Subject: the sliding rod of a gas-charged shock absorber, 58 mm stroke.

Measure from its piston end. A brass jet, M6 x 0.5 and 8 mm long, with a 2.5 mm orifice, screws into the tip. The piston stack has a 10 mm bore, is 23.6 mm long and bears on a shoulder at 37 mm. An M10 x 1.25 nut, 10 mm high, clamps it.

Beyond the shoulder the rod runs in a bush and lip seal for 14 mm. Oil from that side must reach the jet through the rod, close to the shoulder.

The clevis face is at 146 mm. Its socket is tapped M12 x 1.25 for 17 mm and ends at 165 mm, with a 6 mm jam nut outside. A 4 mm needle runs from jet to clevis and needs a 4 x 1.5 mm O-ring at the clevis end.

Rebound pulls with 7.7 kN. Grit gets past the wiper. 20,000 a year.

The rod carries pull, guides oil and survives a gritty seal. I use 42CrMo4, turned and deep drilled, with the sliding length induction hardened. It is ground to 13.94 mm and hard chromed 0.02 mm thick, giving 13.98 mm in the bush. The threaded ends stay soft.

The weakest loaded section is the M10 thread root round the bore: 7.7 kN / 32.6 mm² = 236 MPa from the pull alone.

The bore is 4.2 mm, a close guide for the needle. Over the first 44 mm it opens to 5.5 mm, which leaves 11 mm² round the needle. A 3 mm hole drilled right across at 40 mm adds two inlets of 7 mm² each. Both exceed the jet's 4.9 mm², so the jet governs the flow.

At the clevis end a 10 mm dog point bottoms in the socket and sets the length. An open seat, 6.4 mm wide and 2 mm deep, takes the O-ring, and the socket's floor closes it. A 2 mm taper leads the seals on.

The part in CadQuery (millimetres):

```python
"""Rod."""

import cadquery as cq

RUN = 0.05
GLAND = {1.5: (1.2, 2), 2: (1.6, 2.65), 2.5: (2, 3.15)}  # O-ring cord: depth and width of its groove
TUBE_END_X = 169
MOUTH_L = 15
PUSH_IN = 4
HOUSING_L = 18
CUSHION_L = 6.5
CUSHION_SUNK = 3.5
SEAL_HEAD_X = TUBE_END_X - MOUTH_L + PUSH_IN - HOUSING_L
ROD_D, ROD_PLAY, CHROME = 14, 0.02, 0.02  # 14 f7 over the chrome
POST_L, POST_THREAD, POST_THREAD_L = 37, (10, 1.25), 15
ROD_THREAD, ROD_THREAD_L, ROD_LEAD, DOG_D, DOG_L = (12, 1.25), 24, 2, 10, 3.5  # the dog point bottoms in the clevis
ROD_BORE, OILWAY_L, BYPASS_D, BYPASS_Z = 4.2, 44, 3, 40
JET_THREAD = (6, 0.5)
JET_TAP_L = 10
SHOULDER_X = SEAL_HEAD_X + CUSHION_SUNK - CUSHION_L  # extended: the stop plate lies on the cushion
ROD_X = SHOULDER_X - POST_L
NECK_X = 246
SOCKET_L = 19
NEEDLE_D = 4
THREAD_BEVEL = 0.8


def core(thread):
    """The drill for a thread."""
    return round(thread[0] - thread[1], 1)


ROD_L, GROUND_D = NECK_X + SOCKET_L - ROD_X, ROD_D - ROD_PLAY - 2 * CHROME
DOG_Z, ROD_NECK_Z = ROD_L - DOG_L, ROD_L - DOG_L - ROD_THREAD_L
ROD_GLAND_D = NEEDLE_D + 2 * GLAND[1.5][0]  # an open seat for the needle's O-ring, which the clevis shuts

profile = [
    (0, 0),
    (POST_THREAD[0] / 2 - THREAD_BEVEL, 0),
    (POST_THREAD[0] / 2, THREAD_BEVEL),
    (POST_THREAD[0] / 2, POST_THREAD_L),
    ((POST_THREAD[0] - RUN) / 2, POST_THREAD_L),
    ((POST_THREAD[0] - RUN) / 2, POST_L),
    (GROUND_D / 2, POST_L),
    (GROUND_D / 2, ROD_NECK_Z - ROD_LEAD),
    (ROD_THREAD[0] / 2, ROD_NECK_Z),  # leads the seals on
    (ROD_THREAD[0] / 2, DOG_Z - THREAD_BEVEL),
    (ROD_THREAD[0] / 2 - THREAD_BEVEL, DOG_Z),
    (DOG_D / 2, DOG_Z),
    (DOG_D / 2, ROD_L),
    (0, ROD_L),
]

rod = (
    cq.Workplane("XZ")
    .polyline(profile)
    .close()
    .revolve(360, (0, 0), (0, 1))
    .faces("<Z").workplane(origin=(0, 0, 0)).hole(ROD_BORE)
    .faces("<Z").workplane(origin=(0, 0, 0)).hole(core(JET_THREAD), OILWAY_L)
    .faces("<Z").workplane(origin=(0, 0, 0)).hole(JET_THREAD[0], JET_TAP_L)
    .faces(">Z").workplane(origin=(0, 0, 0)).hole(ROD_GLAND_D, GLAND[1.5][1])
    .faces(">Z").edges(cq.selectors.RadiusNthSelector(0)).chamfer(0.3)
)

bypass = (
    cq.Workplane("YZ", origin=(0, 0, BYPASS_Z))
    .circle(BYPASS_D / 2)
    .extrude(ROD_D, both=True)
)

result = rod.cut(bypass)
```
